On the outside of a humanoid's right forearm a ring of screws joins the arm to its elbow drive. Close it off neatly, with no fastener to be seen, and so that a technician can still get at the screws.

Datum: the elbow axis where it meets the forearm's flat outer face; x forward, z up.

- The face reaches from x = -28 to 65 and from z = -30 to 28, with a rounded, uneven outline.
- Round the axis it has a recess, 31.5 mm in diameter and 5.5 mm deep.
- The screw heads stand 3 mm up from its floor, inside a 27.5 mm circle.
- The cover may rise about 10 mm from the face.
- No load but knocks and brushing past.
- 4,000 a year.

The cover is a shallow lid, 93 × 58 mm, that follows the face's outline and crowns to 6 mm. It is moulded in PC-ABS with a 1.5 mm wall and painted.

Screws would show, so it is stuck on with tape that peels off. A gap of 0.2 mm under the rim leaves room for it. Tape alone would not place the lid, so a ring on its underside enters the recess. The ring is 31.3 mm outside, 0.2 mm less than the recess, and 30 mm inside at its end, 1.2 mm clear of the screw heads all round. It reaches 4.5 mm in and stops 1 mm above the floor. Being round, it centres the lid but doesn't stop it turning, so the lid's edge is lined up with the face's by eye before the tape is pressed down.

The ring tapers slightly toward its end and the lid narrows away from the rim, so the mould opens straight along the elbow axis. The outline is uneven, so the left arm needs a mirrored cover.

A stouter ring would show. Bored just clear of the screw heads, and with a 1 mm step round its outside to rest on the face, it would be 2.9 mm thick where it joins the 1.5 mm lid, and so thick a root sinks a visible circle into the painted face. So the ring has no step, and its bore is 29.7 mm at the lid, which leaves 0.9 mm, 60% of the wall. It thins to 0.6 mm near its end, where there is room for a chamfer of 0.2 mm.

The part in build123d (millimetres):

```python
"""Right elbow cover. The origin lies on the elbow axis, 31 mm inside the forearm's outer face; -y points outward."""

import math
from bisect import bisect
from functools import cache
from build123d import *

X = Vector(1, 0, 0)
Y = Vector(0, 1, 0)
SEAM = 0.2  # the gap under the rim, for the tape
PILOT_DEPTH = 1  # an output flange sits this deep in its link
TRIM_WALL, TRIM_PLAY = 1.5, 0.2


def polar(radius, angle):
    return radius * math.cos(math.radians(angle)), radius * math.sin(math.radians(angle))


NOSE_Z = 1.5  # the output face stands this far out of the housing
ARM_RECESS = 31.5
ELBOW_HALF_WIDTH = 20
ELBOW_SEAT = Plane((0, ELBOW_HALF_WIDTH + NOSE_Z, 0), x_dir=X, z_dir=-Y)
FOREARM_RIM = [(-30, 0), (-27, -16), (-16, -28), (2, -31), (30, -31), (58, -28), (67, -22), (67, 2), (56, 8), (30, 19), (4, 31), (-16, 28), (-27, 16)]
FOREARM_PLATE = [(ELBOW_SEAT.origin.Y - PILOT_DEPTH, -29, 66, -31, 29), (31, -28, 65, -30, 28)]
ELBOW_COVER = [(FOREARM_PLATE[1][0] + SEAM, *FOREARM_PLATE[1][1:]), (34, -26, 62, -28, 26), (36, -21, 52, -23, 21), (37, -12, 30, -13, 12)]


def spot(axis, along, u, v):
    """A point from its place along an axis and the two other coordinates, in the order x, y, z."""
    return Vector({"x": (along, u, v), "y": (u, along, v), "z": (u, v, along)}[axis])


def outline(axis, along, corners):
    """A closed wire through corners (u, v) or (u, v, radius)."""
    points, edges, ends = [spot(axis, along, *c[:2]) for c in corners], [], []
    for k, (corner, p) in enumerate(zip(corners, points)):
        if len(corner) < 3 or not corner[2]:
            ends.append((p, None, p))
            continue
        back, on = (points[k - 1] - p).normalized(), (points[(k + 1) % len(points)] - p).normalized()
        half = math.radians(back.get_angle(on)) / 2
        leg = corner[2] / math.tan(half)
        ends.append((p + back * leg, p + (back + on).normalized() * corner[2] * (1 / math.sin(half) - 1), p + on * leg))
    for (first, middle, last), following in zip(ends, ends[1:] + ends[:1]):
        if middle is not None:
            edges.append(Edge.make_three_point_arc(first, middle, last))
        if (following[0] - last).length > 1e-6:
            edges.append(Edge.make_line(last, following[0]))
    return Wire(edges)


def smooth(points):
    return Wire([Edge.make_bspline(points, list(range(len(points) + 1)), 3, periodic=True)])


def even(rows, count):
    """Rows at even steps, on curves that pass through the given ones and never overshoot them."""
    steps = [math.hypot(b[0] - a[0], max(abs(v - u) for u, v in zip(a[1:5], b[1:5]))) for a, b in zip(rows, rows[1:])]
    rates = [[(v - u) / h for u, v in zip(a, b)] for a, b, h in zip(rows, rows[1:], steps)]
    slopes = [rates[0], *([2 * p * q / (p + q) if p * q > 0 else 0 for p, q in zip(a, b)] for a, b in zip(rates, rates[1:])), rates[-1]]
    out = []
    for i in range(count):
        s, k = i * sum(steps) / (count - 1), 0
        while k < len(steps) - 1 and s > steps[k]:
            s, k = s - steps[k], k + 1
        t, h = s / steps[k], steps[k]
        out.append([(1 + 2 * t) * (1 - t) ** 2 * a + t * (1 - t) ** 2 * h * p + t * t * (3 - 2 * t) * b + t * t * (t - 1) * h * q
                    for a, b, p, q in zip(rows[k], rows[k + 1], slopes[k], slopes[k + 1])])
    return out


def thinned(levels, height, wall):
    """The sides of a cover's room at a height over its rim: a ball of the wall's radius just fits between room and outside."""
    heights, found = [abs(level[0] - levels[0][0]) for level in levels], []
    for inward, upward in (polar(wall, angle) for angle in range(91)):
        k = min(bisect(heights, height + upward), len(levels) - 1)
        t = (height + upward - heights[k - 1]) / (heights[k] - heights[k - 1])
        found.append([way * (a + t * (b - a)) + inward for a, b, way in zip(levels[k - 1][1:], levels[k][1:], (1, -1, 1, -1))])
    return [way * max(column) for column, way in zip(zip(*found), (1, -1, 1, -1))]


def cushion(axis, rim, levels, wall=0, count=14):
    """A cover's body: the smooth outline that the points of rim steer, fitted at each level into (along, u0, u1, v0, v1). With wall: the room inside it."""
    base, up = levels[0][0], math.copysign(1, levels[-1][0] - levels[0][0])
    steered = [[(rim[k - 1][i] + 4 * p[i] + rim[(k + 1) % len(rim)][i]) / 6 for k, p in enumerate(rim)] for i in (0, 1)]
    shares = [[(p[i] - min(steered[i])) / (max(steered[i]) - min(steered[i])) for i in (0, 1)] for p in rim]
    wires, fine = [], even(levels, 300)
    for k, (along, u0, u1, v0, v1) in enumerate(even(levels, count)):
        if wall:
            height = abs(along - base) * (1 - wall / abs(levels[-1][0] - base))
            along, (u0, u1, v0, v1) = base + up * (height if k else -0.1), thinned(fine, height, wall)
        wires.append(smooth([spot(axis, along, u0 + u * (u1 - u0), v0 + v * (v1 - v0)) for u, v in shares]))
    return Solid.make_loft(wires)


def turned(profile):
    """A body of revolution about Z from (diameter, z) points."""
    with BuildPart() as part:
        with BuildSketch(Plane.XZ):
            add(Face(outline("z", 0, [(d / 2, z) for d, z in profile])))
        revolve(axis=Axis.Z)
    return part.part


def cut(*tools):
    add(list(tools), mode=Mode.SUBTRACT, clean=False)


@cache
def make_left_elbow_cover():
    seat, d = Plane((0, FOREARM_PLATE[1][0], 0), z_dir=Y), ARM_RECESS - TRIM_PLAY
    with BuildPart() as cover:
        add(cushion("y", FOREARM_RIM, ELBOW_COVER))
        cut(cushion("y", FOREARM_RIM, ELBOW_COVER, TRIM_WALL))
        # The ring's root is 60% of the wall, so that it leaves no sink mark on the face
        add(seat * turned([(d + 0.2, 5), (d - 0.18, -4), (d - 0.58, -4.5), (d - 1.3, -4.5), (d - 1.6, 5)]), clean=False)
    return cover.part


piece = make_left_elbow_cover()

with BuildPart() as part:
    mirror(piece, about=Plane.XZ)

result = part.part
```
